- Covers a strip of LEDs in the edge of an aluminium column and spreads their light.
- Groove in the column: 779 mm long and 10 mm deep; 16 mm wide inside, with a mouth of 13 mm between lips 2 mm thick.
- LED strip on the groove's floor: 10 mm wide, 2.2 mm high, with an LED every 33 mm.
- The groove is open at the top during assembly and closed afterwards.
- People brush past it and wipe it, and it must not come out sideways.
- Temperature: assembled at 20 °C, up to 65 °C in a parked van.
- Quantity: 4,000 a year.

The groove's lips can do the holding, so the section is a hat: a brim 15.5 mm wide stays behind the lips, and a crown 12.6 mm wide fills the mouth. It slides in from the top and can't be pulled out sideways. No clips or screws show.

The walls are about 1.3 mm. The crown ends 0.2 mm outside the column's edge, so a cloth finds no gutter, and its inside lies 6.6 mm above the LEDs. That is too little for LEDs 33 mm apart: midway between two, 16.5 / 6.6 = 2.5 heights from each, the crown gets only 2 / (1 + 2.5²)² = 4% of the light that it gets over one, so they show as a row of spots. For an even line the strip must have 120 LEDs a metre, 8.3 mm apart.

Opal polycarbonate takes knocks and 65 °C. It expands more than aluminium: 779 x 0.000042 x 45 = 1.5 mm from cold to hot. The piece is therefore cut to 777 mm and fixed only at its foot.

A constant section in this quantity is extruded and sawn.

The part in build123d (millimetres):

```python
"""Diffuser."""

import functools
from build123d import *

DECK_PLATE_Z, DECK_PLATE_T = 270, 5
COLUMN_TOP = 1054
COLUMN_Z = DECK_PLATE_Z + DECK_PLATE_T
COLUMN_L = COLUMN_TOP - COLUMN_Z
GROOVE_DEPTH = 10
GROOVE_W = 16
GROOVE_MOUTH = 13
GROOVE_LIP = 2
DIFFUSER_L = COLUMN_L - 2  # it grows 1.5 more than the column at 65 C


@functools.cache
def diffuser_section():
    """A hat section whose legs end 0.3 short of the groove's floor, x = 0."""
    wide, narrow, step = GROOVE_W / 2 - 0.25, GROOVE_MOUTH / 2 - 0.2, GROOVE_DEPTH - GROOVE_LIP - 0.2
    half = [(0.3, wide - 1.3), (0.3, wide), (step, wide), (step, narrow), (GROOVE_DEPTH + 0.2, narrow)]
    inner = [(GROOVE_DEPTH - 1.2, narrow - 1.3), (step - 1.3, narrow - 1.3), (step - 1.3, wide - 1.3)]
    with BuildSketch() as section:
        Polygon(*[(x, -y) for x, y in half], *half[::-1], *inner[::-1], *[(x, -y) for x, y in inner], align=None)
        fillet(section.vertices(), 0.4)
    return section.sketch


with BuildPart() as strip:
    extrude(diffuser_section(), DIFFUSER_L, dir=(0, 0, 1))

result = strip.part
```
